- Carries a welding torch beside a robot's teaching handle.
- Datum: the handle's axis and lower end. That end is open, Ø76, and needs closing.
- An insulating cup, Ø35.9, stands 2 mm below the end, in the middle. Welding current must not get past it.
- Four M5 screws from below, on Ø20 at 45°, in insulating sleeves of Ø6.5. Their heads, flanges and caps need Ø11.5 × 7.
- A 4 mm insulating pin, 12 mm off the axis on the side away from the torch, reaches 3 mm below the cup.
- The torch clamp's mounting face is 191 mm out, centred 41 mm down: two M5 screws, 7.5 mm either side and 11 mm deep, and a 4 mm pin between them, 9.5 deep.
- Load: 150 N up or down at the torch, 220 mm out.
- 400 a year.

The mounting face lies 41 mm lower than the handle's end, so the arm has to step down. Milling that from solid wastes most of a block. I cut 12 mm plate by laser and crank it 35 mm with two 20° bends. 5052-H32 bends well; the inside radius is 25 mm, about twice the thickness.

The arm is 30 mm wide. At the edge of the pad the lever is 181 mm, so 150 N gives 150 × 181 / 720 = 38 MPa, far below yield. The corners beside the pad are rounded by 8 mm.

The pad is Ø78 and closes the handle. A milled recess, Ø36 × 2, centres the cup. From below, wells of Ø11.5 × 7 take the insulated heads and leave 3 mm of metal under the recess.

The plate's end is thick enough for M5 threads. The clamp sits flat on the end face, so that face sets the torch's tilt. I cut the blank 2 mm long there. After bending, a jig holds the bracket by its pad; the face is milled square to the pad, 191 mm out, and the threads and the pin hole are drilled in the same setting, so the bend's scatter doesn't tilt the torch.

The model, in build123d:

```python
"""Bracket."""

from math import radians, tan
from types import SimpleNamespace
from build123d import *

PITCH = {2: 0.4, 2.5: 0.45, 3: 0.5, 4: 0.7, 5: 0.8, 6: 1, 8: 1.25}


def circle_of(d, count, pcd, start):
    """A circle of screws: thread, number, pitch circle, angle of the first."""
    return SimpleNamespace(d=d, count=count, pcd=pcd, start=start)


PAD_SCREWS = circle_of(5, 4, 20, 45)
PAD_D = 78
BRACKET_T = 12
BRACKET_W = 30
CRANK_X = 54
CRANK_DROP = 35
CRANK_ANGLE = 20
CRANK_R = 25
PAD_RECESS = 2
CUP_D = 36
PAD_WELL = (11.5, 7)
PAD_SLEEVE = 6.6
PAD_PIN_AT = 12
TORCH_AT = 220
BLOCK = 50
BLOCK_SCREW_Y = 7.5
BLOCK_WALL = 5
SPACER = (26, 11, 4)
CLAMP_PIN = (4, 24)
CLAMP_PIN_IN = 9.5
BLOCK_SCREW = 20


def round_the(circle):
    return PolarLocations(circle.pcd / 2, circle.count, circle.start)


def sunk(d, depth):
    """A hole that goes one way only, into the face at the current places."""
    Cylinder(d / 2, depth, align=(Align.CENTER, Align.CENTER, Align.MAX), mode=Mode.SUBTRACT)


def tapped(d, depth):
    """A blind thread, with the core hole two pitches deeper."""
    sunk(d, depth)
    sunk(d - PITCH[d], depth + 2 * PITCH[d])


def thread_for(d, engaged):
    """Depth of thread for a screw that goes so far in."""
    return round(engaged + 1.6 * PITCH[d], 1)


PAD_PIN, PAD_PIN_IN = (4, 10), 3
PAD_DOWEL = Pos(PAD_PIN_AT, 0, -PAD_RECESS)
BRACKET_END = TORCH_AT - BLOCK / 2 - SPACER[2]
CRANK_RUN = CRANK_DROP / tan(radians(CRANK_ANGLE))
BLOCK_THREAD = thread_for(5, BLOCK_SCREW - BLOCK_WALL - SPACER[2])


def bracket_side():
    """The crank seen from the side; z = 0 on top of the pad."""
    shift = BRACKET_T * tan(radians(CRANK_ANGLE / 2))
    top = [(PAD_D / 2, 0), (-CRANK_X, 0), (-CRANK_X - CRANK_RUN, -CRANK_DROP), (-BRACKET_END, -CRANK_DROP)]
    under = [(x + shift * (0 < k < 3), z - BRACKET_T) for k, (x, z) in enumerate(top)]
    with BuildSketch(Plane.XZ) as side:
        with BuildLine():
            FilletPolyline(*top, radius=(CRANK_R + BRACKET_T, CRANK_R))
            FilletPolyline(*under, radius=(CRANK_R, CRANK_R + BRACKET_T))
            Line(top[0], under[0])
            Line(top[-1], under[-1])
        make_face()
    return side.sketch


def bracket_plan(length=BRACKET_END):
    with BuildSketch() as plan:
        Circle(PAD_D / 2)
        Rectangle(length, BRACKET_W, align=(Align.MAX, Align.CENTER))
        fillet([v for v in plan.vertices() if -PAD_D / 2 < v.X < 0], 8)
    return plan.sketch


with BuildPart() as part:
    extrude(bracket_side(), PAD_D, both=True)
    extrude(bracket_plan(), -PAD_D, mode=Mode.INTERSECT)
    sunk(CUP_D, PAD_RECESS)
    with Locations(PAD_DOWEL):
        sunk(PAD_PIN[0], PAD_PIN_IN)
    with Locations(Plane.YX.offset(BRACKET_T)), round_the(PAD_SCREWS):
        sunk(PAD_SLEEVE, BRACKET_T)
        sunk(*PAD_WELL)
    with Locations(Plane((-BRACKET_END, 0, -CRANK_DROP - BRACKET_T / 2), x_dir=(0, 1, 0), z_dir=(-1, 0, 0))):
        sunk(CLAMP_PIN[0], CLAMP_PIN_IN)
        with GridLocations(2 * BLOCK_SCREW_Y, 0, 2, 1):
            tapped(5, BLOCK_THREAD)

result = part.part
```
